Customers of our micro servo need a four-way control arm, pushed on by hand and then screwed down. Take the outer face as z 0, with z toward the servo.

The servo's spline has 20 teeth, 4.8 mm over the tips and 4.3 mm at the roots. Its end stands at z 1.6, and the fixed turret round it begins at z 4.7. The screw is 2 mm, with a head 3.3 mm across and 1 mm high, which may stand out 0.3 mm at most.

Linkages are 0.8 mm wire. They pull in the plane of the arm, from 5 mm out to 17 mm on one side, to 15 mm on the opposite side, and to 7 mm at right angles. The full 0.157 N·m may act at any of these points.

The fit has to stay the same in damp air, from 0 to 55 °C. One goes in every bag, so 1,000,000 a year.

The spline fit comes first: tight enough not to rattle, yet pushed on by hand. I make the socket 0.03 mm smaller than the spline and mould the horn in acetal, whose size hardly changes with damp. A small cone at the mouth guides it on.

The hub is 6.9 mm across, which leaves about 1 mm round the spline's tips. It is 3.9 mm high and so stays 0.8 mm off the turret. The socket is 2.3 mm deep. A recess of 0.8 mm in the outer face takes the screw's head, which then stands 0.2 mm proud, and 0.8 mm of web is left for it to clamp.

The arms are 1.5 mm thick, with 1 mm holes every 2 mm from 5 mm out. The long ones taper from 6.6 mm at the axis to 3.8 mm, since the bending falls toward the tip. The short side arms are the worst case: 22 N at 7 mm bends them at the hub's edge with about 22 MPa, well within acetal's strength.

The part in CadQuery (millimetres):

```python
"""Cross horn."""

import math
import cadquery as cq

DRAFT = 0.5
SPLINE_D = 4.8  # the 20-tooth micro servo spline
SPLINE_ROOT_D = 4.3
SPLINE_TEETH = 20
SPLINE_LEAD = 0.3
HORN_HUB_D = 6.9
HORN_H = 3.9
HORN_T = 1.5
HORN_TIP_D = 3.8
HORN_REACH = 16.5
CROSS_LONG_REACH = 19
CROSS_SIDE_REACH = 8.5
CROSS_ROOT_W = 6.6
HORN_HOLE_D = 1  # for the pushrods
HORN_HOLE_FIRST = 5
HORN_HOLE_PITCH = 2
HORN_SOCKET_DEEP = 2.3  # takes the 20-tooth spline
HORN_SOCKET_PRESS = 0.03  # a push fit by hand
HORN_SCREW_HOLE_D = 2.6
HORN_RECESS_D = 4.7  # for the screw's head
HORN_RECESS_DEEP = 0.8


def polar(radius, degrees):
    return (radius * math.cos(math.radians(degrees)), radius * math.sin(math.radians(degrees)))


def spline_outline(press=0):
    step = 360 / SPLINE_TEETH
    tip_r, root_r = (SPLINE_D - press) / 2, (SPLINE_ROOT_D - press) / 2
    tooth = [(root_r, -0.4), (tip_r, -0.1), (tip_r, 0.1), (root_r, 0.4)]
    return [polar(r, (k + part) * step) for k in range(SPLINE_TEETH) for r, part in tooth]


def horn(arms):
    """Arms on z = 0 with the splined hub above them; each arm is (angle, reach, width at the hub)."""
    tip_r = HORN_TIP_D / 2
    part = cq.Workplane("XY").circle(HORN_HUB_D / 2).extrude(HORN_H, taper=DRAFT)
    holes = []
    for angle, reach, root in arms:
        arm = (
            cq.Workplane("XY")
            .moveTo(0, -root / 2)
            .lineTo(reach - tip_r, -tip_r)
            .threePointArc((reach, 0), (reach - tip_r, tip_r))
            .lineTo(0, root / 2)
            .close()
            .extrude(HORN_T)
            .rotate((0, 0, 0), (0, 0, 1), angle)
        )
        part = part.union(arm)
        holes += [polar(r, angle) for r in range(HORN_HOLE_FIRST, int(reach - HORN_HOLE_D) + 1, HORN_HOLE_PITCH)]

    socket = (
        cq.Workplane("XY")
        .workplane(offset=HORN_H - HORN_SOCKET_DEEP)
        .polyline(spline_outline(HORN_SOCKET_PRESS))
        .close()
        .extrude(HORN_SOCKET_DEEP)
    )
    lead = cq.Solid.makeCone(
        SPLINE_ROOT_D / 2,
        SPLINE_ROOT_D / 2 + 1.5 * SPLINE_LEAD,
        SPLINE_LEAD,
        pnt=cq.Vector(0, 0, HORN_H - SPLINE_LEAD),
    )
    return (
        part.cut(cq.Workplane("XY").pushPoints(holes).circle(HORN_HOLE_D / 2).extrude(HORN_T))
        .cut(socket)
        .cut(cq.Workplane(obj=lead))
        .cut(cq.Workplane("XY").circle(HORN_RECESS_D / 2).extrude(HORN_RECESS_DEEP))
        .cut(cq.Workplane("XY").circle(HORN_SCREW_HOLE_D / 2).extrude(HORN_H))
    )


sides = [(angle, CROSS_SIDE_REACH, HORN_TIP_D) for angle in (90, 270)]

result = horn([(0, CROSS_LONG_REACH, CROSS_ROOT_W), (180, HORN_REACH, CROSS_ROOT_W), *sides])
```
